When a two-wheeled robot starts, its motor throws the body backward. This leg, one of a pair, catches it.

- Datum: the axle, with the body upright. At rest the floor is 45 mm below it.
- It must meet the floor when the body has leaned back by 9 degrees, and slide there without catching.
- Upright, it clears the floor by at least 3 mm.
- It hangs from a 3 mm deck whose underside is 14.2 mm below the axle. The deck has a slot 10 mm long and 3.05 mm wide, running fore and aft, centred 21 mm behind the axle.
- The kick is 78 N mm about the axle. One leg may take it all, and its floor force at that lean must stay below 3.5 N.
- Room: a cell holder fills the space ahead of the axle.
- Indoor floors; 500 a year.

The force limit sets how far back the foot must land: 78 / 3.5 = 22 mm behind the axle, or more. The leg is raked to the rear and touches at 25 mm, which gives 3.1 N.

Its end is a 4 mm radius centred 31 mm behind and 36.6 mm below the axle. With the body 9 degrees back, that arc just reaches the floor. Being round, it slides, and it still lands well if the lean varies. Upright, it clears the floor by 4.4 mm.

The leg is cut by laser from 3 mm MDF. It is 16 mm wide at the root and tapers straight to the round end. The floor pushes nearly along the leg, and friction drags the sliding foot rearward; even with both, bending at the root stays well below 1 MPa. The root's shoulders bear the push on the deck's underside. The drag prises the leg about its rear shoulder, so the tab's glue must hold it: at a friction of 0.4 the pull is under 4 N. That tab is 9.8 mm long, 3 mm high and slit, and is glued flush into the slot.

The model, in OpenSCAD:

```openscad
// Rear skid. Its origin is the middle of its root, on the deck's underside; x runs to the rear, y up.

$fn = 96;

LEAN = 9;  // the body leans back on its skids by this angle; swinging free with its cells in, it rests 3 degrees forward
T = 3;
TAB_L = 10;
TAB_PLAY = 0.2;  // a tab is this much shorter than its slot, and is glued in with PVA
TAB_LEAD = 0.5;  // lead-in chamfer
SLIT_W = 2.5;
SLIT_L = 7;
WHEEL_B = 45;
BOX_H = 22.4;
DECK_Z = -BOX_H / 2;  // its top
SKID_TIP_Y = 31;
SKID_R = 4;
SKID_Y = 21;  // its root
SKID_W = 16;
SKID_TIP_Z = (SKID_R - WHEEL_B + SKID_TIP_Y * sin(LEAN)) / cos(LEAN);
eps = 0.01;

// A tab that stands on the x axis and points to +y, with its lead-in.
module tab(length) {
    w = (length - TAB_PLAY) / 2;
    polygon([
        [-w, -eps], [w, -eps],
        [w, T - TAB_LEAD], [w - TAB_LEAD, T],
        [-w + TAB_LEAD, T], [-w, T - TAB_LEAD]
    ]);
}

tip = [SKID_TIP_Y - SKID_Y, SKID_TIP_Z - (DECK_Z - T)];
front = [-SKID_W / 2, 0];
rear = [SKID_W / 2, 0];

module skid() {
    linear_extrude(T)
        difference() {
            union() {
                hull() {
                    polygon([front, tip, rear]);
                    translate(tip) circle(SKID_R);
                }
                tab(TAB_L);
            }
            translate([-SLIT_W / 2, T - SLIT_L]) square([SLIT_W, SLIT_L + eps]);
        }
}

skid();
```
